- Joins a tray rack to the arm of a serving robot; it lies visibly over the open palm.
- Datum: the front one of two M6 button-head screws that go down through the plate into the arm. The second is 60 mm behind it.
- Both screws stand in 12 mm round spacers whose tops carry the plate. The palm's plastic skin lies 4 mm below those tops and must not be touched.
- The rack's 10 mm square rail runs front to back above the plate and is welded to it. The rail's middle is 71 mm outboard of the screws, and it is free for welding from 100 in front of the datum to 83 behind. Only on its outer side a switch's flat plate is welded on later, from 94 to 24 in front of the datum; it reaches down past the hand plate, so neither edge nor weld may stand out there.
- The rack must be adjustable by 3 mm forward and back.
- Load: 100 N down at the rail; 235 N when somebody leans on a tray.
- Food splashes, daily wiping. 600 a year.

The plate is a short, wide cantilever from the screws out to the rail. I make it flat, from 5 mm stainless 304, which can be welded to the rack, wiped and polished. A laser cuts the outline and both slots at once.

It measures 102 x 136 mm. Its outer edge is flush with the rail's outer side, and the 136 mm length gives a long weld. At the screw line, less the two slots, 110 mm of width remains: a modulus of 110 × 25/6 = 458 mm³. Somebody leaning brings 235 × 71 = 16.7 N m, or 36 MPa.

The screws pass through slots 13 mm long and 6.6 mm wide, running front to back. They allow 3.5 mm of movement each way, so the rack can be set before tightening. Because the plate is flat and rests only on the spacers, the full 4 mm above the plastic palm remains.

The part in CadQuery (millimetres):

```python
"""Hand plate. The origin is the middle of the plate, halfway through its thickness; +x is outboard and -y forward.
The datum screw is at x = -25, y = -6. The places below are measured on the robot."""

import cadquery as cq

PALM_SCREW_YS = (-245, -185)
SUPPORT_X = 176
RACK_X = 247
BAR = 10
HAND_PLATE = (102, 136, 5)
HAND_PLATE_Y = -239
PALM_SLOT = 13  # overall length; lets the rack be set forward and back
CLEAR = {3: 3.4, 4: 4.5, 5: 5.5, 6: 6.6, 8: 9}  # clearance holes of ISO 273
HAND_PLATE_X = RACK_X + BAR / 2 - HAND_PLATE[0] / 2

result = (
    cq.Workplane("XY")
    .box(*HAND_PLATE)
    .edges("|Z")
    .fillet(3)
    .faces(">Z")
    .workplane(origin=(0, 0, 0))
    .pushPoints([(SUPPORT_X - HAND_PLATE_X, y - HAND_PLATE_Y) for y in PALM_SCREW_YS])
    .slot2D(PALM_SLOT, CLEAR[6], 90)
    .cutThruAll()
)
```
